In a gantry's cross carriage, a box around the vertical ram needs its rear wall, which also carries the cross drive. Seen from behind, x runs right from the ram's axis, and heights count from the underside of the 10 mm deck. The box's side walls have their outer faces at x -218 and +250, and it rises through the deck to 151. The deck reaches out to x -400. The drive's pinion axis is at x -305, height -123, with the pinion's middle 76 mm behind the drive's seat. The drive passes through 80 mm across there and 42 mm across at x -233, height -136, entering 5 mm out of mesh. Its M8 screws sit ±71 and ±50 mm from the pinion's axis. It pushes with 1.9 kN, 5.6 kN at peak, on a rack 32 mm below its axis. At peak its helical teeth also part with 2.2 kN and thrust with 2.0 kN along the axis. Twenty a year.

Making the drive's seat part of the box wall saves a bracket and keeps the pinion true to the box. So the wall has a wing: below the deck it runs out to x -398, and its top edge is welded to the deck's underside. Above the deck only the box's own width, -218 to +250, continues up to 151 mm.

At peak the pinion's force twists the seat by 5.6 × 0.076 = 0.43 kN m. The screws stand 142 mm apart, so each pair takes 3 kN, or 1.5 kN a screw. When the thrust pulls the drive off its seat, it adds 2.0 / 4 = 0.5 kN, and the tilt from parting force and thrust adds (2.2 × 76 - 2.0 × 32) / 200 = 0.5 kN. The worst screw takes 2.5 kN. M8 threads in 8 mm S235 hold that.

The drive's window is 118 mm square, with an arm toward the ram for the second wheel. Pushed straight in, that wheel would strike the box's side wall by 6 mm: it reaches x -212, and the side wall's outer face is at -218. So the drive goes in 8 mm further out, for which the window has room, and slides back toward the ram once the wheel is past the side wall's edge. The wall ends at -209, which leaves 27 mm below the window.

A second opening, 358 x 119 mm, lets the welding torch into the box. The wall is laser-cut, and its threads are tapped after welding.

CAD program (build123d, mm):

```python
"""Back wall. Seen from behind. Its wing under the deck carries the cross drive."""

import math
from collections import namedtuple
from build123d import *

def grid(xs, ys):
    return [(x, y) for x in xs for y in ys]


def corners(x, y):
    return grid((-x, x), (-y, y))


Guide = namedtuple("Guide", "w h pitch count screw bore bore_depth block_w body_w block_l height flange bolt tapped across along pad_w")
GUIDE_30 = Guide(28, 26, 80, 35, 8, 14, 12, 60, 58, 98, 42, 36, 8, 12, 40, 40, 32)
PAD_T = 12
MODULE = 2
PINION_TEETH, FELT_TEETH, TRAVEL_PER_TURN = 30, 18, 200
TOOTH_PITCH = TRAVEL_PER_TURN / PINION_TEETH
PINION_R, FELT_R = (teeth * TOOTH_PITCH / math.tau for teeth in (PINION_TEETH, FELT_TEETH))
DRIVE_STANDOFF = 100  # from the wall under the rack pad to the face that carries the drive plate on its shims
DRIVE_SCREWS = corners(71, 50)
DRIVE_WINDOW, MESH_DROP = 118, 5  # the drive goes in this far out of mesh
FELT_AT = (-72, PINION_R - FELT_R)
BEAM_Z = 2720
BEAM_TUBE = (120, 200, 4)
BEAM_TOP = BEAM_Z + BEAM_TUBE[1]
BEAM_PITCH_Z = 2824
DECK = (800, 660, 10)
BLOCK_PAD = (76, 68, 5)  # under the deck, milled after welding
DECK_Z = BEAM_TOP + PAD_T + GUIDE_30.height + BLOCK_PAD[2]
RAM_TUBE = (300, 150, 5)
HOUSING_TOP = 3130
HOUSING_T = 8
HOUSING_LEFT, HOUSING_RIGHT = -RAM_TUBE[0] / 2 - DRIVE_STANDOFF, 218
BACK_PLATE_Z = 2770
CROSS_DRIVE_X = 305
CROSS_DRIVE_Z = BEAM_PITCH_Z + PINION_R


def outline(points, radius=0):
    with BuildSketch() as shape:
        with BuildLine():
            Polyline(*points, close=True)
        make_face()
        if radius:
            fillet(shape.vertices(), radius)
    face = shape.sketch.face()
    return Sketch([face if face.normal_at().Z > 0 else -face])


def span(x0, x1, y0, y1, radius=0):
    return outline([(x0, y0), (x1, y0), (x1, y1), (x0, y1)], radius)


def holes(d, places):
    with Locations(*places):
        Hole(d / 2)


def window(sketch, places=((0, 0),)):
    for place in places:
        at = place if isinstance(place, Location) else Pos(*place)
        extrude(at * sketch, amount=50, both=True, mode=Mode.SUBTRACT)


def drive_seat(at):
    """Window and tapped holes for a drive plate."""
    half, reach = DRIVE_WINDOW / 2, math.ceil(FELT_R + MODULE + 2)
    x, low, high = FELT_AT[0] - reach, FELT_AT[1] - reach - MESH_DROP, FELT_AT[1] + reach
    window(outline([(-half, -half), (half, -half), (half, half), (-half, half), (-half, high), (x, high), (x, low), (-half, low)], 6), [at])
    holes(8, [at * Pos(*p) for p in DRIVE_SCREWS])


low, top, wing = BACK_PLATE_Z - DECK_Z, HOUSING_TOP - DECK_Z, -DECK[0] / 2 + 2
with BuildPart() as wall:
    extrude(outline([(wing, low), (-HOUSING_LEFT, low), (-HOUSING_LEFT, top), (-HOUSING_RIGHT, top), (-HOUSING_RIGHT, 0), (wing, 0)]), amount=HOUSING_T)
    window(span(-HOUSING_RIGHT + 60, -HOUSING_LEFT - 50, low + 45, -45, 30))  # gives the welding torch a way in
    drive_seat(Pos(-CROSS_DRIVE_X, CROSS_DRIVE_Z - DECK_Z) * Rot(0, 0, 180))

result = wall.part
```
